Fingers turn this part to drive an M3 screw that fastens a power supply in its bay; with two per unit, 40,000 are needed a year. It turns and slides with the screw, and it must also keep the loose screw from falling out. Distances run outward from the panel. A fixed bushing, 5.4 in diameter, ends in a flange 6.3 across, from 6.9 to 7.7. With the screw loose, its ribbed head, 6.25 across, lies from 12.7 to 15.2, followed by a 4.8 boss with a cross recess that ends at 17 and must stay reachable. Tightening moves the screw 5 mm inward. It floats 0.25 sideways, and a spring pushes it outward with 1 to 3 N.

The knob has to pass over the bushing's flange at assembly and never come back, so its skirt starts straight and its lip is rolled in afterwards. That needs ductile metal: aluminium 6061-T4, sawn from fluted bar and turned.

Rolled, the lip is 5.9 inside. When centred, it overlaps the flange by 0.2 all round and clears the bushing's body by 0.25, which matches the screw's float. The 6.8 bore clears the flange by the same 0.25. The lip begins 6.2 from the panel, so 1.2 is still free when the screw is tight.

The screw's head is pressed into a 6.2 seat, 0.05 under its size, and its ribs bite so that the two turn together. A 4.9 eye leaves the cross recess open to a screwdriver.

Outside it is 8 across and 11 long, with 30 flutes for grip. They are only 0.2 deep, because the wall round the bore is 0.6.

CAD program (FreeCAD, mm):

```python
"""Knob. As set: its lip is rolled in under the ferrule's flange."""

import FreeCAD as App
import Part
from FreeCAD import Vector

TRAVEL = 5
FERRULE_L = 7.7
FLANGE_T = 0.8
KNOB_D, KNOB_FROM, KNOB_TO, KNOB_TAPER, KNOB_EYE, KNOB_CHAMFER = 8, 6.2, 17.2, 1.2, 4.9, 0.3
KNOB_BORE, KNOB_SEAT, KNOB_LIP = 6.8, 6.2, 5.9
FLUTES, FLUTE_DEEP = 30, 0.2
HEAD_AT = FERRULE_L + TRAVEL
HEAD_T = 2.5


def turned(*half_section):
    """Solid of revolution about z, from (diameter, z) corners."""
    points = [Vector(d / 2, 0, z) for d, z in half_section]
    face = Part.Face(Part.makePolygon(points + points[:1]))
    return face.revolve(Vector(0, 0, 0), Vector(0, 0, 1), 360)


lip = FERRULE_L - FLANGE_T
knob = turned((KNOB_EYE, KNOB_TO), (KNOB_D - 2 * KNOB_CHAMFER, KNOB_TO), (KNOB_D, KNOB_TO - KNOB_CHAMFER), (KNOB_D, KNOB_FROM + KNOB_TAPER),
              (KNOB_D - KNOB_TAPER, KNOB_FROM), (KNOB_LIP, KNOB_FROM), (KNOB_LIP, lip), (KNOB_BORE, lip), (KNOB_BORE, HEAD_AT),
              (KNOB_SEAT, HEAD_AT), (KNOB_SEAT, HEAD_AT + HEAD_T), (KNOB_EYE, HEAD_AT + HEAD_T))

r = KNOB_D / 2
corners = [Vector(r + FLUTE_DEEP, 0, 0), Vector(r, FLUTE_DEEP, 0), Vector(r - FLUTE_DEEP, 0, 0), Vector(r, -FLUTE_DEEP, 0)]
flute = Part.Face(Part.makePolygon(corners + corners[:1])).extrude(Vector(0, 0, KNOB_TO))
flutes = [flute.rotated(Vector(0, 0, 0), Vector(0, 0, 1), i * 360 / FLUTES) for i in range(FLUTES)]

result = knob.cut(flutes).removeSplitter()
Part.show(result)
```
